- Floor of a switchgear cabinet that stands beside a welding cell.
- Datum: the middle of the cabinet's front edge; depth runs backward.
- The cabinet's walls, 2 mm sheet folded to 600 × 400 mm outside, stand on it and are welded all round.
- Four M12 levelling feet carry the cabinet, each with a nut above and below the floor.
- A switchgear chassis of 20 kg is screwed down on it. Its foot is 5 mm thick and has four M5 holes, 210 mm to each side and 120 and 180 mm deep.
- An M6 stud for the cabinet's earth lead is welded on top of it, 255 mm left of the middle and 90 mm deep.
- The only access is through the front door, and one fitter cannot hold a nut underneath while turning its screw inside.
- 40 a year, in a dusty shop.

Since one fitter cannot hold a nut underneath while turning its screw inside, the chassis screws need threads in the floor itself. That sets the thickness: 5 mm of S235 gives an M5 screw six turns. The same plate is stiff enough to stand on four feet, so no frame is needed below.

It is laser-cut to 604 × 404 mm, 2 mm larger than the walls on every side. That ledge takes the weld and hides small errors in the folded sheet. The corners are rounded to 6 mm.

The feet pass through 13.5 mm holes on 530 × 330 mm, 35 mm in from the walls. That leaves room for a spanner on the upper nuts. The holes are plain, so each foot can be set in height between its two nuts. The plate is powder coated after welding, with the earth stud and the four M5 threads masked, so that the earth lug meets bare metal and the screws still turn in.

The model, in CadQuery:

```python
"""Chassis deck."""

import cadquery as cq

CLEAR = {12: 13.5}  # clearance holes
CABINET_WIDE, CABINET_DEEP = 600, 400
DECK_THICK = 5
CHASSIS_THREAD = 5

result = (
    cq.Workplane("XY", origin=(0, CABINET_DEEP / 2, 0))
    .rect(CABINET_WIDE + 4, CABINET_DEEP + 4)
    .extrude(DECK_THICK)
    .edges("|Z")
    .fillet(6)
)

# for the feet
result = (
    result.copyWorkplane(cq.Workplane("XY", origin=(0, CABINET_DEEP / 2, DECK_THICK)))
    .rarray(CABINET_WIDE - 70, CABINET_DEEP - 70, 2, 2)
    .hole(CLEAR[12])
)

# chassis threads
result = (
    result.copyWorkplane(cq.Workplane("XY", origin=(0, 150, DECK_THICK)))
    .rarray(420, 60, 2, 2)
    .hole(CHASSIS_THREAD)
)
```
